We need a conductor that takes 3 A from the positive electrode of a wound cylindrical cell to the plate under its lid. One goes in each cell, 5 million a year.

Measure from the cell's axis and the top face of the insulator over the roll. The electrode is aluminium foil, its inner face curved at 4.32 mm radius where the conductor joins it, with a bare patch 4 mm wide from 1.2 to 45.5 mm below the datum. The way up is a slot 5.5 x 1.6 mm, its long side across the radius, centred 4 mm out.

The aluminium plate's underside is 1.15 mm above the datum. Its centre tears free under gas pressure to break the circuit, so stay at least 2.25 mm from the axis where you touch it. A gasket with a 10.4 mm bore surrounds the space below the plate.

The lid is joined on while it is still outside the can, which takes at least 12 mm of free length. That length must then stow under the plate. Everything sits in electrolyte.

The awkward demand is 12 mm of slack that must disappear into a gap of 1.15 mm. A thin strip, sheared flat and folded as the lid goes down, does that. Soft aluminium 1350 welds to both the foil and the plate. At a fold of 0.3 mm mean radius its skin stretches 0.05 / 0.3 = 17%, which soft metal stands.

The strip is 3 x 0.1 mm, so 3 A is 10 A/mm². The 12.3 mm above the insulator has about 1.2 milliohms and loses 0.01 W.

The root follows the foil's curve and reaches 45 mm down, inside the bare patch. Above the slot the strip crosses the axis, turns back 4.8 mm beyond it and lies against the plate. Its corners there are 5.1 mm from the axis, inside the gasket's 5.2 mm.

The end stops 2.25 mm short of the axis. A tab joined to the plate's centre would go on carrying current after the centre had torn free.

The model, in FreeCAD:

```python
"""Positive tab. Its root takes the curve of the roll; 12.3 of slack reach out of the can for the weld, and lie in one fold under the cap."""

import FreeCAD as App
import Part
from FreeCAD import Vector

LENGTH, CAN_R = 65, 9  # cell 18650: 18.0 to 18.6 over the sleeve, 65 over the poles
STEEL = 0.25
DISC = 0.3
PAPER = 0.15
PET = 0.2
STRIP_W, STRIP_T, STRIP_BEND = 3, 0.1, 0.3  # tabs and links
FILM = 0.1
BUTTON_H = 1.5
BOARD_T = 0.8
PARTS_ROOM = 1.5
FLOOR_T = 0.5
MOUTH_T = 0.3
SQUEEZED_T = 0.5
INNER_GASKET_T = 0.3
PLATE_T = 0.5
GAS_HOLE_D = 1.5
NECK_D = 3
CATHODE_T, ANODE_T, SEPARATOR_T = 0.16, 0.17, 0.016
FOIL_T = 0.015
ROLL_H = 55.5
TAB_TURN = 7
TAB_LAP = 45
TAB_RISE, TAB_FOLD = 0.4, -4.8  # the positive tab crosses over the insulator and turns back once
CORE_D = 3.6
PITCH = CATHODE_T + ANODE_T + 2 * SEPARATOR_T
FIRST_R = CORE_D / 2 + FOIL_T
Z_BASE_PAD = FILM + STEEL
Z_CAN = Z_BASE_PAD + 2 * PAPER
Z_FLOOR = Z_CAN + FLOOR_T
Z_ROLL = Z_FLOOR + STRIP_T + PET
Z_TAB = Z_ROLL + ROLL_H + PET
Z_WASHER = LENGTH - BUTTON_H
Z_BUTTON = Z_WASHER - STEEL
Z_BOARD = Z_BUTTON - BOARD_T
Z_HOLDER = Z_BOARD - PARTS_ROOM
Z_RIM = Z_HOLDER - PAPER
Z_CAP = Z_RIM - MOUTH_T - SQUEEZED_T - DISC
Z_VENT = Z_CAP - 2 * DISC
Z_PLATE = Z_VENT - INNER_GASKET_T - PLATE_T
HALF = STRIP_T / 2
TAB_R, TAB_TOP = FIRST_R + TAB_TURN * PITCH - CATHODE_T / 2, Z_PLATE - Z_TAB - HALF
TAB_ROOT = [(TAB_R, -TAB_LAP), (TAB_R, TAB_RISE), (0, TAB_RISE)]
TAB_LOOP = [(0, TAB_RISE), (TAB_FOLD, TAB_RISE), (TAB_FOLD, TAB_TOP), (-(NECK_D + GAS_HOLE_D) / 2, TAB_TOP)]


def sheet_section(line, thickness, bend):
    """Section of a formed sheet about its middle line, with square bends."""
    points = [Vector(x, 0, z) for x, z in line]
    runs = [(b - a).normalize() for a, b in zip(points, points[1:])]
    normals = [Vector(0, 1, 0).cross(run) for run in runs]
    edges, starts, ends = [], [], []
    for offset in (-thickness / 2, thickness / 2):
        here = points[0] + normals[0] * offset
        starts.append(here)
        for i, corner in enumerate(points[1:-1]):
            centre = corner + (runs[i + 1] - runs[i]) * bend
            a = corner - runs[i] * bend + normals[i] * offset
            b = corner + runs[i + 1] * bend + normals[i + 1] * offset
            middle = centre + (corner - centre).normalize() * (a - centre).Length
            edges.append(Part.LineSegment(here, a).toShape())
            edges.append(Part.Arc(a, middle, b).toShape())
            here = b
        end = points[-1] + normals[-1] * offset
        edges.append(Part.LineSegment(here, end).toShape())
        ends.append(end)
    edges.append(Part.LineSegment(*starts).toShape())
    edges.append(Part.LineSegment(*ends).toShape())
    return Part.Face(Part.Wire(Part.sortEdges(edges)[0]))


def drawn(line, thickness, bend, arc=180):
    """A round shell of sheet, its arc centred on +x."""
    section = sheet_section(line, thickness, bend)
    section = section.rotated(Vector(0, 0, 0), Vector(0, 0, 1), -arc / 2)
    return section.revolve(Vector(0, 0, 0), Vector(0, 0, 1), arc)


def strip(line, width=STRIP_W, thickness=STRIP_T):
    section = sheet_section(line, thickness, STRIP_BEND)
    return section.translated(Vector(0, -width / 2, 0)).extrude(Vector(0, width, 0))


def curved_strip(line, width, thickness, bend):
    """A strip that lies on a round face."""
    band = Part.makeBox(2 * CAN_R, width, 2 * LENGTH, Vector(-CAN_R, -width / 2, -LENGTH))
    return drawn(line, thickness, bend).common(band)


tab = curved_strip(TAB_ROOT, STRIP_W, STRIP_T, STRIP_BEND).fuse(strip(TAB_LOOP)).removeSplitter()

result = tab
Part.show(result)
```
